Each track module of a rescue robot has two parallel side plates, 8 mm thick with 182 mm between their inner faces, and this piece holds them at that distance at places where no roller sits. Both plates have a 9 mm hole on its axis; hard turning puts up to 1,400 N along it, pulling or pushing, and at the tightest place a tensioner's nut lies 11 mm from the axis. It lives in mud and rain, and 42 are needed a year.

The piece is a strut and a tie at once, so it is a plain round bar, faced to 182 mm, with an M8 thread in each end. The screws come from outside through the plates' 9 mm holes, and the bar's ends set the distance.

A diameter of 16 mm leaves 4 mm of metal round the thread and 3 mm between pin and nut. The side thrust puts 1,400 / 36.6 = 38 MPa on an M8 screw, which is little. The threads are 21 mm deep: a 20 mm screw through an 8 mm plate engages 12 mm, one and a half diameters, and never reaches the bottom.

I choose 7075 because its threads stand repeated tightening better than softer aluminium, and anodise it against the wet. Bar stock needs only facing, drilling and tapping on the lathe, and both ends are alike, so it cannot be fitted the wrong way round.

The model, in CadQuery:

```python
"""Spacer pin."""

import cadquery as cq

TAP_DEPTH = {3: 9, 4: 13, 5: 14, 6: 17, 8: 21, 10: 26}
LEAD_IN = 0.5
SPAN = 182
PIN_D = 16

length = SPAN
d = PIN_D

pin = (
    cq.Workplane("XY")
    .circle(d / 2)
    .extrude(length)
    .faces("|Z")
    .edges()
    .chamfer(LEAD_IN)
    .faces("<Z")
    .workplane()
    .hole(8, TAP_DEPTH[8])
    .faces(">Z")
    .workplane()
    .hole(8, TAP_DEPTH[8])
)

result = pin
```
